This part closes an air regulator's diaphragm chamber, takes the setting spring's thrust, guides the knob and offers an M36 × 1.5 thread for a bracket's ring nut above a lid 17.9 mm up. Heights count from its face on the diaphragm's slip ring (Ø31 to Ø37): the housing's M39 × 1.5 thread ends at 6.4 mm, a Ø24 spring plate must stop with its top at 1.4 mm, a 20 mm hexagon nut slides between 30.5 and 47 mm without turning, a Ø16 washer round a Ø8 screw pushes up at 50.6 mm, and the knob seats at 56.9 mm with pointed teeth on a 15° pitch, 10.8 to 13.5 mm from the axis, and claws of 13.7 mm inner radius, at 31.2 to 32.3 mm with the knob down, that hold it down or 3 mm up. The spring pushes with 560 N, a stuck valve with 1.6 × 607 = 970 N; relieved air must escape below the lid, and 20,000 are needed yearly.

Threads, teeth, a hexagon guide and stops in one piece call for a moulding, and the steady spring thrust calls for glass-filled polyamide.

The washer pushes on a roof 3.4 mm thick: 560 / (π × 17.4 × 3.4) = 3 MPa in shear. Below it a hexagon pocket, 20.2 mm across flats at its top, guides the nut and keeps it from turning. Six ribs inside the wider skirt reach in to 10.7 mm radius and stop the spring plate by its edge.

On top, 24 pointed teeth find their gaps from any knob angle and lock it in 15° steps. They end 0.2 mm below the ring on which the knob sits, so that the ring takes the push. A Ø28 bead lies between the claws' two positions, and they must spring 0.3 mm to pass it.

Two flats cut the M36 thread to 33.6 mm, below its root. The mould's halves part there, so no flash crosses this thread. Two Ø2.5 holes at 10.9 mm vent the relieved air under the lid.

The model, in CadQuery:

```python
"""Bonnet. Its face on the slip ring, from which the brief's heights count, lies at z = 16.6."""

import math
import cadquery as cq

PANEL_D, PANEL_PITCH, PANEL_FLATS, PANEL_FROM, PANEL_TO, PANEL_TURNS = 36, 1.5, 33.6, 32, 44.5, 9
KNOB_Z = 47.5
KNOB_PULL = 3
BARB_R = 13.7
BARB_FROM = 0.3
BARB_TO = 1.4
BARREL_D, BONNET_TOP, BONNET_ROOF, KNOB_SEAT, VENT_Z = 26.6, 70.6, 67.2, 73.5, 27.5
DOGS, DOG_R, DOG_H = 24, 10.8, KNOB_SEAT - BONNET_TOP - 0.15
BONNET_THREAD = 39
BONNET_Z = 16.6
CUP_TOP = 23
DIAPHRAGM_Z = 15
SCREW_D = 8
NUT_HEX = 20
PLATE_T = 1.52
PLATE_Z = DIAPHRAGM_Z + 0.85
RELIEF_LIFT = 0.6


def revolved(*outline):
    """A body of revolution about z from corners (r, z)."""
    return cq.Workplane("XZ").polyline(outline).close().revolve(360, (0, 0, 0), (0, 1, 0))


def pin(d, z0, z1):
    """An upright round pin from z0 to z1."""
    return cq.Workplane("XY", origin=(0, 0, z0)).circle(d / 2).extrude(z1 - z0)


def around(body, count, start=0):
    """Copies of a body, evenly spaced about z."""
    copies = cq.Workplane("XY")
    for k in range(count):
        copies = copies.add(body.rotate((0, 0, 0), (0, 0, 1), start + k * 360 / count))
    return copies.combine()


def bonnet_room():
    draft = math.tan(math.radians(0.5))
    room = revolved((0, BONNET_Z), (15.7, BONNET_Z), (15, PANEL_TO - 3.5), (11.9, PANEL_TO - 1), (0, PANEL_TO - 1))

    # keeps the spring nut from turning
    height = BONNET_ROOF - (PANEL_TO - 3)
    corners = 2 / math.cos(math.pi / 6)
    flat = NUT_HEX / 2 + 0.1
    nut = (
        cq.Workplane("XY", origin=(0, 0, PANEL_TO - 3))
        .polygon(6, (flat + height * draft) * corners)
        .workplane(offset=height)
        .polygon(6, flat * corners)
        .loft()
    )
    room = room.union(nut).union(pin(SCREW_D + 0.2, BONNET_ROOF, BONNET_TOP))

    # ribs that stop the spring plate
    z0 = PLATE_Z + PLATE_T + RELIEF_LIFT
    height = PANEL_TO - z0
    length, width, grow = 17 - 10.7, 2.2, 2 * height * draft
    rib = (
        cq.Workplane("XY", origin=((10.7 + 17) / 2, 0, z0))
        .rect(length, width)
        .workplane(offset=height)
        .rect(length + grow, width + grow)
        .loft()
    )
    return room.cut(around(rib, 6, 30))


def panel_groove():
    """One turn of the M36x1.5 panel thread, which shows above the lid."""
    r, deep = PANEL_D / 2, 0.6 * PANEL_PITCH
    helix = cq.Workplane(obj=cq.Wire.makeHelix(PANEL_PITCH, PANEL_PITCH, r))
    return (
        cq.Workplane("XZ")
        .polyline([(r - deep, -0.14), (r + 0.05, -0.69), (r + 0.05, 0.69), (r - deep, 0.14)])
        .close()
        .sweep(helix, isFrenet=True)
    )


def dog(width, foot, tip):
    """A pointed locking tooth, which finds its gap from any angle"""
    w, flank = width / 2, tip - width / 2
    return (
        cq.Workplane("YZ", origin=(DOG_R, 0, 0))
        .polyline([(-w, foot), (w, foot), (w, flank), (0, tip), (-w, flank)])
        .close()
        .extrude(BARREL_D / 2 + 0.4 - DOG_R)
        .edges(">Z")
        .fillet(0.15)
    )


r, foot, panel = BARREL_D / 2, BONNET_THREAD / 2, PANEL_D / 2
track, locked, free = BARB_R - 0.05, KNOB_Z + BARB_TO, KNOB_Z + BARB_FROM + KNOB_PULL
bonnet = revolved(
    (0, BONNET_Z), (foot, BONNET_Z), (foot, CUP_TOP), (panel, CUP_TOP + 0.2), (panel, PANEL_TO - 1), (panel - 1.2, PANEL_TO),
    (14.8, PANEL_TO + 0.6), (14.8, KNOB_Z), (track, KNOB_Z),
    (track, locked), (BARB_R + 0.3, (locked + free) / 2), (track, free),  # detent bead for the knob's claws
    (track, free + 1.2), (r, free + 2), (r, BONNET_TOP), (8.7, BONNET_TOP), (8.4, KNOB_SEAT), (6.6, KNOB_SEAT), (6.3, BONNET_TOP), (0, BONNET_TOP),
)

turn = panel_groove().rotate((0, 0, 0), (0, 0, 1), 90)
for k in range(PANEL_TURNS):
    bonnet = bonnet.cut(turn.translate((0, 0, PANEL_FROM + (k - 0.5) * PANEL_PITCH)))

flat = cq.Workplane("XY", origin=(0, PANEL_FLATS / 2, PANEL_FROM - 2)).box(
    20, 20 - PANEL_FLATS / 2, PANEL_TO - PANEL_FROM + 3, centered=(True, False, False)
)
bonnet = bonnet.cut(around(flat, 2))

tooth = dog(1.15, BONNET_TOP, BONNET_TOP + DOG_H).intersect(pin(BARREL_D - 0.2, BONNET_TOP, KNOB_SEAT))
bonnet = bonnet.union(around(tooth, DOGS, 180 / DOGS))
bonnet = bonnet.cut(bonnet_room())

# vents for the relieved air, under the lid
vents = cq.Workplane("YZ", origin=(0, 0, VENT_Z)).circle(1.25).extrude((PANEL_D + 1) / 2, both=True)
bonnet = bonnet.cut(vents)

result = bonnet
```
